We need the piece that joins the camera deck to its cross beams, one at each of four corners. The deck is two level 2 mm plates with 37 mm between them. At each corner both have a 3.4 mm hole, 6 mm in from the beam's upright face, on a tab 20 mm wide.

The beam comes with two level M3 screws, which pass right through it and stand 7 mm out of its face. They sit 13 and 23 mm above the lower plate's top face, in line with the plate holes. The plates are held by M3 × 8 screws from above and below.

The deck carries a 5 kg camera gimbal. A 2 g landing makes that 25 N a corner, plus some sideways racking. It lives outdoors in dry weather. 100 a year.

The piece is a spacer between two plates and a nut for four screws, so a plain block does it: 37 mm high, 10 wide and 12 deep, milled from 6061 aluminium and black anodised. The depth of 12 puts the plate holes, 6 mm from the beam, on its middle.

The two beam screws get M3 threads right through the 12 mm. They sit 5.5 below and 4.5 above mid-height, so the block has a right way up. Top and bottom each have an M3 thread 7 mm deep for the 6 mm of screw that comes through the plate. Their drillings go 8.5 mm deep and stop 3 mm short of the nearest cross hole.

At 25 N the stress is trivial. What matters is that the end faces are square and 37 mm apart, since they set the deck's height. The end holes are drilled in a jig after the block has been turned over and faced.

The part in build123d (millimetres):

```python
"""Corner post. Y is up, with y = 0 at mid-height, 18.5 above the lower plate's top face; the beam lies against the face z = 12."""

import math
from build123d import *

PITCH = {2: 0.4, 3: 0.5, 4: 0.7, 5: 0.8, 6: 1.0}
POST_SCREWS = (421, 431)
POST_D = 12
SPIDER_Z = (408, 445)  # the lower deck plate's top face and the upper one's underside, as heights in the whole product, like POST_SCREWS
Y = Vector(0, 1, 0)
Z = Vector(0, 0, 1)
holes = []


def rounded(points, radius=0):
    """A face through corners (x, y) or (x, y, radius)."""
    corners, edges = [], []
    for before, here, after in zip(points[-1:] + points[:-1], points, points[1:] + points[:1]):
        p, r = Vector(*here[:2]), here[2] if len(here) > 2 else radius
        a, b = (Vector(*before[:2]) - p).normalized(), (Vector(*after[:2]) - p).normalized()
        half = math.acos(max(-1, a.dot(b))) / 2
        if r and half < 1.56:
            run = r / math.tan(half)
            corners.append((p + a * run, p + (a + b).normalized() * (r / math.sin(half) - r), p + b * run))
        else:
            corners.append((p,))
    for corner, following in zip(corners, corners[1:] + corners[:1]):
        if len(corner) == 3:
            edges.append(Edge.make_three_point_arc(*corner))
        if (following[0] - corner[-1]).length > 1e-6:
            edges.append(Edge.make_line(corner[-1], following[0]))
    face = Face(Wire(edges))
    return face if face.normal_at().Z > 0 else -face


def pad(width, height, radius):
    return rounded([(i * width / 2, k * height / 2) for i, k in ((1, 1), (-1, 1), (-1, -1), (1, -1))], radius)


def rod(at, way, d, length):
    return Solid.make_cylinder(d / 2, length, Plane(Vector(at), z_dir=Vector(way)))


def drilled(spots, way, d, depth, kind="drill"):
    holes.extend(dict(kind=kind, at=Vector(p), way=Vector(way), d=d, depth=depth) for p in spots)
    add([rod(p, way, d, depth) for p in spots], mode=Mode.SUBTRACT)


def tapped(spots, way, size, depth, through=False):
    """A blind one is drilled three pitches deeper than its thread."""
    drilled(spots, way, size, depth, "tap through" if through else "tap")
    if not through:
        add([rod(p, way, size - PITCH[size], depth + 3 * PITCH[size]) for p in spots], mode=Mode.SUBTRACT)


high = SPIDER_Z[1] - SPIDER_Z[0]
with BuildPart() as block:
    extrude(pad(10, high, 1), POST_D)
    tapped([(0, z - sum(SPIDER_Z) / 2, POST_D) for z in POST_SCREWS], -Z, 3, POST_D, through=True)
    for way in (Y, -Y):
        tapped([way * high / 2 + Z * POST_D / 2], -way, 3, 7)

result = block.part
```
